This bracket fixes a servo motor to its machine and holds the shaft's front bearing. Positions run rearward from the mounting face; x and y from the axis, in mm.

- Machine: 76 square flange, pilot 70 h7 × 3 in front, four 5.5 holes on a 90 circle. M5 screws with 8.5 heads enter from behind.
- Shaft seal 30 × 7, from −2.7 to 4.3.
- Bearing 35 × 11, from 8 to 19, then a 0.5 shim and a 35 bore circlip.
- Stator at 35.5: 76 square, corners relieved to 25 from the axis; spigot 68.96 × 2. M4 bolts at (±32.8, ±19.8) reach forward to 7.5. Two 5 mm pins at (19.6, 32.6) and opposite stand out 7.
- Winding heads: between 42 and 66.1 diameter, forward to 26.5.
- Loads: 272 N radial and 140 N axial at the bearing.
- Splashed oil; 20,000 a year.

At 20,000 a year a die casting in A380 gives the lobes, ribs and hollow hub in one shot. Fits, joint faces and screw holes are machined.

Bearing seat and stator register both open to the rear, so one chucking bores them true to each other. The hub leaves 3.5 mm round the bearing and 2.5 at the circlip groove. A shoulder of 28 mm bore parts seal and bearing.

The flange is 7 mm thick. Behind it the corners step in to 25 mm from the axis, which gives the M5 heads 2.6 mm of clearance. The front face is hollowed to a 3.5 mm web, with four 8 mm ribs that run from the hub toward the mounting screws. These ribs are cored from inside, so no thick lump is left to shrink.

Cored flutes in the lobes take the pin ends and lead to the M4 threads. The bolts hold in 8 mm of thread, twice their diameter.

The model, in CadQuery:

```python
"""Front bracket."""

from math import atan2, cos, degrees, hypot, radians, sin, tan
import cadquery as cq

HALF = 38  # half the frame size
MOUNT_CIRCLE, MOUNT_HOLE = 90, 5.5  # servo flange, 76 frame: four M5 on PCD 90
RELIEF_AT, RELIEF_FACET, CREASE_R, EDGE_R = 25, 4, 0.8, 1.5  # corner reliefs, which leave room for the mounting screws: two walls and a 45 degree facet
STOCK = 0.5  # machining stock on castings
LEAD_IN = 0.5
SEAM = 0.6  # cast chamfer that marks a joint
TIE_HOLES = [(sx * 32.8, sy * 19.8) for sx, sy in ((1, 1), (-1, 1), (-1, -1), (1, -1))]
HOUSING_HOLES = [(sx * 19.6, sy * 32.6) for sx, sy in ((1, 1), (-1, 1), (-1, -1), (1, -1))]
BRACKET_FLUTE = 5.8  # cored into the bracket's thick lobes
TAP_DRILL = {2: 1.6, 2.5: 2.05, 3: 2.5, 4: 3.3, 5: 4.2, 12: 10.5}
DRILL_POINT = 140
FRONT_BEARING = (15, 35, 11)
SEAL_OD = 30
BORE_CLIP_GROOVE, BORE_CLIP_T = 37, 1.5  # DIN 472, 35 bore
BEARING_SHIM = (34.9, 25, 0.5)  # DIN 988 25 x 35, picked to leave no play between the front bearing and its circlip
CLIP_PLAY = 0.1
FRONT_L, FLANGE_T, FLANGE_CORNER_D = 35.5, 7, 100
PILOT_D, PILOT_H = 70, 3  # servo flange pilot, 70 h7
POCKET_HUB_D, POCKET_RIM_D, RIB_W = 40, 65.4, 8
POCKET_FLOOR = 9
FRONT_DRAFT, FLANGE_DRAFT, POCKET_DRAFT = 0.9, 1.8, 2.5
ROOM_D = 68.2  # room for the winding heads
FRONT_WEB, FRONT_HUB_D, FRONT_HUB_END = 12.5, 42, 24
SEAL_SEAT, LIP_D, FRONT_BEARING_Z = 4.3, 28, 8
FRONT_BEARING_END = FRONT_BEARING_Z + FRONT_BEARING[2]
BORE_CLIP_Z = FRONT_BEARING_END + BEARING_SHIM[2]
BORE_GROOVE_Z = BORE_CLIP_Z - CLIP_PLAY  # the circlip bears on the groove's rear flank
FRONT_FLUTE_END, LEAD_D, LEAD_END, TIE_THREAD, TIE_DRILL = 15.5, 2.8, 8.5, 9.5, 11
STACK_SPIGOT_D = 69
STACK_SPIGOT_H = 2
STACK_REGISTER, REGISTER_MOUTH = STACK_SPIGOT_H + 0.5, 0.3  # bored in one chucking with the bearing seat
ROOM_DRAFT = 2.4
DEEP_DRAFT = 1.3


def slope(angle):
    return tan(radians(angle))


def polar(radius, angle):
    return radius * cos(radians(angle)), radius * sin(radians(angle))


def turned(point, angle):
    """A corner (x, y) or (x, y, radius), turned about the origin."""
    c, s = polar(1, angle)
    return (point[0] * c - point[1] * s, point[0] * s + point[1] * c, *point[2:])


def figure(corners, plane="XY"):
    """A closed sketch through corners (x, y); a third number rounds that corner."""
    spots = [cq.Vector(c[0], c[1], 0) for c in corners]
    sketch = cq.Workplane(plane)
    for k, (spot, corner) in enumerate(zip(spots, corners)):
        go = sketch.lineTo if k else sketch.moveTo
        if len(corner) == 2:
            sketch = go(spot.x, spot.y)
            continue
        radius = corner[2]
        back = (spots[k - 1] - spot).normalized()
        ahead = (spots[(k + 1) % len(spots)] - spot).normalized()
        half = back.getAngle(ahead) / 2
        start = spot + back * (radius / tan(half))
        middle = spot + (back + ahead).normalized() * (radius / sin(half) - radius)
        end = spot + ahead * (radius / tan(half))
        sketch = go(start.x, start.y).threePointArc((middle.x, middle.y), (end.x, end.y))
    return sketch.close()


def section(corners):
    """Half the section of a round feature, from corners (r, z)."""
    return figure(corners, "XZ")


def drafted(sketch, start, end, draft, edge=0):
    """The sketch drawn from height start to height end, narrowing by the draft; edge rounds the far end."""
    prism = sketch.extrude(abs(end - start), taper=draft)
    if edge:
        prism = prism.faces(">Z").edges().fillet(edge)
    if end < start:
        prism = prism.mirror("XY")
    return prism.translate((0, 0, start))


def placed(tool, places):
    """Copies of a tool at all the places on a workplane."""
    return places.eachpoint(lambda place: tool.val().moved(place))


def frame_corners(inset=0.0):
    """The square with its four relieved corners, drawn in all round by inset."""
    half, wall = HALF - inset, RELIEF_AT - inset
    facet = wall + RELIEF_FACET + 2 * inset * (1 - cos(radians(45)))
    corner = [(half, wall, EDGE_R), (facet, wall, CREASE_R + inset), (wall, facet, CREASE_R + inset), (wall, half, EDGE_R)]
    return [turned(c, 90 * k) for k in range(4) for c in corner]


def frame(start, end, draft):
    """A drafted length of the outline, with a seam chamfer at its far end."""
    seam = end - SEAM
    inset = (seam - start) * slope(draft)
    body = drafted(figure(frame_corners()), start, seam, draft)
    return body.union(drafted(figure(frame_corners(inset)), seam, end, 45))


def flute(spot, width, start, end):
    """The cored room in one lobe of the outline, open to the bore."""
    x, y = spot
    slot = (
        cq.Workplane("XY")
        .center(0.85 * x, 0.85 * y)
        .slot2D(0.3 * hypot(x, y) + width, width, degrees(atan2(y, x)))
    )
    return drafted(slot, start, end, DEEP_DRAFT, 0.5)


FRONT_SEAL_BORE = [(SEAL_OD / 2 + LEAD_IN, -PILOT_H), (SEAL_OD / 2, LEAD_IN - PILOT_H), (SEAL_OD / 2, SEAL_SEAT), (LIP_D / 2, SEAL_SEAT)]
FRONT_BEARING_BORE = [(LIP_D / 2, FRONT_BEARING_Z), (FRONT_BEARING[1] / 2, FRONT_BEARING_Z), (FRONT_BEARING[1] / 2, FRONT_HUB_END - LEAD_IN), (FRONT_BEARING[1] / 2 + LEAD_IN, FRONT_HUB_END)]
# the register for the stack's spigot
FRONT_REGISTER = [(STACK_SPIGOT_D / 2 + REGISTER_MOUTH, FRONT_L), (STACK_SPIGOT_D / 2, FRONT_L - REGISTER_MOUTH), (STACK_SPIGOT_D / 2, FRONT_L - STACK_REGISTER)]


def cast_front_bracket():
    flange = (
        cq.Sketch()
        .rect(2 * HALF, 2 * HALF)
        .circle(FLANGE_CORNER_D / 2, mode="i")
        .vertices()
        .fillet(EDGE_R)
    )
    tip = RIB_W / 2 / cos(radians(45))
    pocket = (
        cq.Sketch()
        .circle(POCKET_RIM_D / 2)
        .circle(POCKET_HUB_D / 2, mode="s")
        .polygon([(0, tip), (HALF, HALF + tip), (-HALF, HALF + tip), (0, tip)], mode="i")
        .vertices()
        .fillet(1.6)
    )
    pilot = (
        cq.Workplane("XY", origin=(0, 0, -PILOT_H))
        .circle(PILOT_D / 2)
        .extrude(PILOT_H)
        .faces("<Z")
        .edges()
        .chamfer(LEAD_IN)
    )
    casting = (
        drafted(cq.Workplane("XY").placeSketch(flange), FLANGE_T, 0, FLANGE_DRAFT)
        .union(frame(FLANGE_T, FRONT_L, FRONT_DRAFT))
        .union(pilot)
    )
    core = drafted(cq.Workplane("XY").placeSketch(pocket), -PILOT_H, POCKET_FLOOR, POCKET_DRAFT, 0.8)
    for k in range(4):
        casting = casting.cut(core.rotate((0, 0, 0), (0, 0, 1), 90 * k))
    # room for the winding heads
    mouth = FRONT_L + STOCK
    room = [(ROOM_D / 2, mouth), (ROOM_D / 2 - (mouth - FRONT_WEB) * slope(ROOM_DRAFT), FRONT_WEB, 1.5), (FRONT_HUB_D / 2 + 0.6, FRONT_WEB, 1), (FRONT_HUB_D / 2, FRONT_HUB_END, 0.8)]
    casting = casting.cut(section([(0, mouth), *room, (0, FRONT_HUB_END)]).revolve())
    # the wide ribs are cored from inside
    rounded = cq.Sketch().rect(7.6, 4).vertices().fillet(1.8)
    core = drafted(cq.Workplane("XY").placeSketch(rounded), FRONT_WEB + 1, 1, POCKET_DRAFT, 0.8)
    casting = casting.cut(placed(core, cq.Workplane("XY").polarArray(27.3, 45, 360, 4)))
    for spot in TIE_HOLES + HOUSING_HOLES:
        casting = casting.cut(flute(spot, BRACKET_FLUTE, mouth, FRONT_FLUTE_END))
    lead = drafted(cq.Workplane("XY").circle(LEAD_D / 2), FRONT_FLUTE_END + 0.5, LEAD_END, POCKET_DRAFT)
    return casting.cut(placed(lead, cq.Workplane("XY").pushPoints(TIE_HOLES + HOUSING_HOLES)))


bore = section([(0, -PILOT_H), *FRONT_SEAL_BORE, *FRONT_BEARING_BORE, (0, FRONT_HUB_END)]).revolve()
register = section([(0, FRONT_L), *FRONT_REGISTER, (0, FRONT_L - STACK_REGISTER)]).revolve()
clip_groove = (
    cq.Workplane("XY", origin=(0, 0, BORE_GROOVE_Z))
    .circle(BORE_CLIP_GROOVE / 2)
    .extrude(BORE_CLIP_T + CLIP_PLAY)
)
mount_holes = (
    cq.Workplane("XY")
    .polarArray(MOUNT_CIRCLE / 2, 45, 360, 4)
    .circle(MOUNT_HOLE / 2)
    .extrude(FLANGE_T)
)
thread_r, drill_r = 4 / 2, TAP_DRILL[4] / 2
thread_end, drill_end = FRONT_FLUTE_END - TIE_THREAD, FRONT_FLUTE_END - TIE_DRILL
tie_hole = section([
    (0, FRONT_FLUTE_END + 1),
    (thread_r, FRONT_FLUTE_END + 1),
    (thread_r, thread_end),
    (drill_r, thread_end),
    (drill_r, drill_end),
    (0, drill_end - drill_r / slope(DRILL_POINT / 2)),
]).revolve()

result = (
    cast_front_bracket()
    .cut(bore)
    .cut(register)
    .cut(clip_groove)
    .cut(mount_holes)
    .cut(placed(tie_hole, cq.Workplane("XY").pushPoints(TIE_HOLES)))
)
```
